In a cleanroom ceiling, a filter panel lies on the grid's ledges and a loose fan box rests on the panel. This strip seals one long side of one panel face, upper or lower.

- Panel face: 1170 x 570 mm with a flat rim 18 mm wide, not to be drilled. Positions below count inward from the rim's outer edge.
- Sealing partners: above, the fan box's flange, flat from 2 to 16 mm wherever the box settles; below, the ceiling ledge, from 0 to 10 mm.
- Corners: it meets the short side's strip on a 45° plane through the panel's corner. That strip takes the section chosen here.
- Only weight presses the seal. Above: 35 N per metre with a clogged filter, 72 N with the fan off. Below: 88 N.
- It holds back up to about 190 Pa, day and night, at 5 to 40 °C.
- Box and panel lift away without tools.
- It sheds no particles.
- 6,000 a year.

There is little weight to seal with. On a flat strip 10 mm wide, 35 N/m gives 35 / 10 = 3.5 kPa, and the closed-cell EPDM foam I want needs 14 kPa for 25% squeeze. So the section is a ridge: 10 mm wide at the base, 5 mm high, 0.5 mm at the crown. Squeezed by 30% it bears on 10 - 9.5 x 0.7 = 3.4 mm, where the same load gives 10 kPa. Under 88 N/m I expect just under 50%, still to be tested.

The crown runs 5 mm from the rim's edge, midway across the ledge. Even at half height the contact reaches only from 2.4 to 7.6 mm, so it stays on both flange and ledge.

Closed cells keep air from passing through the strip itself. It is extruded, because a die cutting straight down through flat sheet can't make the sloping sides. The ends are cut at 45°, leaving 1170 mm along the outer edge, so the ridges meet crown to crown at the corners.

The part in build123d (millimetres):

```python
"""Long gasket."""

from build123d import *

FILTER_L = 1170
RAIL_RIM = 18
GASKET_W, GASKET_CROWN = 10, 0.5
FOAM = 5


def gasket_outline():
    return [(0, 0), (GASKET_W, 0), ((GASKET_W + GASKET_CROWN) / 2, FOAM), ((GASKET_W - GASKET_CROWN) / 2, FOAM)]


length = FILTER_L

with BuildPart() as strip:
    with BuildSketch(Plane.YZ):
        Polygon(*gasket_outline(), align=None)
    extrude(amount=length / 2, both=True)
    with BuildSketch():
        Trapezoid(length, RAIL_RIM, 45, align=(Align.CENTER, Align.MIN))
    extrude(amount=2 * FOAM, mode=Mode.INTERSECT)

result = strip.part
```
